Each of four outlets of an oil-immersed vacuum pump needs a one-way closure that lets gas and oil out up to twice a turn at 492 rpm, and then seals against 1 bar. Measured from the port's centre, on a flat iron face, the port is 14 mm wide (8 mm at one outlet), and two M5 screws stand 32 mm away and 16 mm apart, in steel sleeves 8 mm across and 2.5 mm high; they clamp a 32 mm wide steel keeper that bends upward by 15° from 23 mm before the port. The closure works in mineral oil of up to 80 °C and is a yearly wear part, so 2,400 are needed for new pumps, and spares besides.

A flat piece of rubber can be hinge, spring and seal at once. Nitrile stands the warm mineral oil, and a steel-rule die cuts the outline without a press tool.

The flap is 32 mm wide, like its keeper, and 56 mm long. It laps the 14 mm port by 9 mm at both sides and at the tip. It is 3 mm thick. Shut against 1 bar, it carries π/4 x 14² x 0.1 = 15.4 N over the port, which shears the rubber round the port's edge with only 15.4 / (π x 14 x 3) = 0.12 MPa.

Two 8 mm holes fit over the sleeves. As these are 2.5 mm high, the keeper squeezes the rubber by 0.5 mm and then stops on steel, so the screws can be tightened fully without crushing it. The corners are rounded to 4 mm. The outline is symmetrical and both faces are alike, so it can be fitted either face down.

CAD program (FreeCAD, mm):

```python
"""Exhaust flap. The port's centre is at x = 0, y = 26, and the iron face at z = 0."""

import FreeCAD as App
import Part
from FreeCAD import Vector

FLAP_W = 32
FLAP_T = 3
SPACER_D = 8
FLAP_BACK = -14
FLAP_TIP = 42
FLAP_SCREWS = [(-8, -6), (8, -6)]


def drill(shape, places, d, depth):
    """Holes up through the shape from z = 0."""
    holes = [Part.makeCylinder(d / 2, depth, Vector(x, y, 0)) for x, y in places]
    return shape.cut(holes)


flap = Part.makeBox(FLAP_W, FLAP_TIP - FLAP_BACK, FLAP_T, Vector(-FLAP_W / 2, FLAP_BACK, 0))
corners = [e for e in flap.Edges if e.BoundBox.ZLength > FLAP_T / 2]
flap = flap.makeFillet(4, corners)
flap = drill(flap, FLAP_SCREWS, SPACER_D, FLAP_T)

result = flap
Part.show(result)
```
